- Drives a 1.5 mm round polyurethane belt from a gear motor; 100 needed a year.
- Datum: the motor's mounting face, distances along the shaft.
- Shaft 4 mm, ending at 13, with a flat 0.5 deep from 3.5 outwards.
- A 2 mm bracket plate lies on the motor's face. Two button-head screws stand on it, 8.5 mm from the axis, heads 5.7 mm across and reaching to 3.65.
- Belt plane at 10. The driven roller's groove has a root diameter of 8.2 and must turn at motor speed.
- 0.1 N m at 320 rpm, about 20 N in the belt.
- Has to come off with a hex key.

The roller has to turn at motor speed, so the belt groove gets the same 8.2 mm root as the roller's. It is 2.5 mm wide for the 1.5 mm belt and sits 6.5 mm from the motor end, which puts it in the belt plane.

Outside, the pulley is 11 mm across. The screw heads leave 11.3 mm between them, so it turns freely even where it starts level with their tops. That diameter also gives an M3 set screw 3.5 mm of wall to grip in. The screw bears on the shaft's flat, 2.6 mm from the end, and clears the groove by about 1 mm.

It is turned from aluminium bar, with a 4.02 mm bore chamfered at both ends; only the set-screw hole needs a jig. Under the groove 2.1 mm of wall remains, ample for 20 N.

The part in build123d (millimetres):

```python
"""Advance pulley. z = 0 is its motor end, 3.5 from the motor's mounting face.

LAND_2 (the belt plane) and ADVANCE_PULLEY (the pulley's two ends) count from a point 24 behind that face.
"""

from build123d import *

X, Y, Z = Vector(1, 0, 0), Vector(0, 1, 0), Vector(0, 0, 1)
UP = (Align.CENTER, Align.CENTER, Align.MIN)
DOWN = (Align.CENTER, Align.CENTER, Align.MAX)
LANE_PITCH = 17
LAND_2 = 2 * LANE_PITCH
ROLLER_ROOT = 8.2
TYRE_GROOVE = 2.5
ADVANCE_PULLEY = (27.5, 37.5)
PULLEY_D, PULLEY_SCREW = 11, 2.6
SLIP = 0.02
CHAMFER = 0.4


def facing(point, out):
    """A place whose z points along out."""
    return Plane(point, x_dir=Y if abs(Vector(out).X) > 0.5 else X, z_dir=out).location


def rod(d, z0, z1, mode=Mode.ADD):
    with Locations((0, 0, min(z0, z1))):
        Cylinder(d / 2, abs(z1 - z0), align=UP, mode=mode)


def drill(d, mouths, out, depth):
    with Locations(*[facing(p, out) for p in mouths]):
        Cylinder(d / 2, depth, align=DOWN, mode=Mode.SUBTRACT)


def seat(d, mouths, out, depth):
    """A reamed or bored hole right through, with a lead-in at both ends."""
    drill(d, mouths, out, depth)
    with Locations(*[facing(p, -Vector(out)) for p in mouths], *[facing(Vector(p) - Vector(out) * depth, out) for p in mouths]):
        Cone(d / 2 + CHAMFER, d / 2, CHAMFER, align=UP, mode=Mode.SUBTRACT)


length, groove = ADVANCE_PULLEY[1] - ADVANCE_PULLEY[0], LAND_2 - ADVANCE_PULLEY[0]
with BuildPart() as pulley:
    rod(PULLEY_D, 0, length)
    with Locations((0, 0, groove)):
        Cylinder(PULLEY_D, TYRE_GROOVE, mode=Mode.SUBTRACT)
        Cylinder(ROLLER_ROOT / 2, TYRE_GROOVE)
    seat(4 + SLIP, [(0, 0, length)], Z, length)
    drill(3, [(0, -PULLEY_D / 2, PULLEY_SCREW)], -Y, PULLEY_D / 2)

result = pulley.part
```
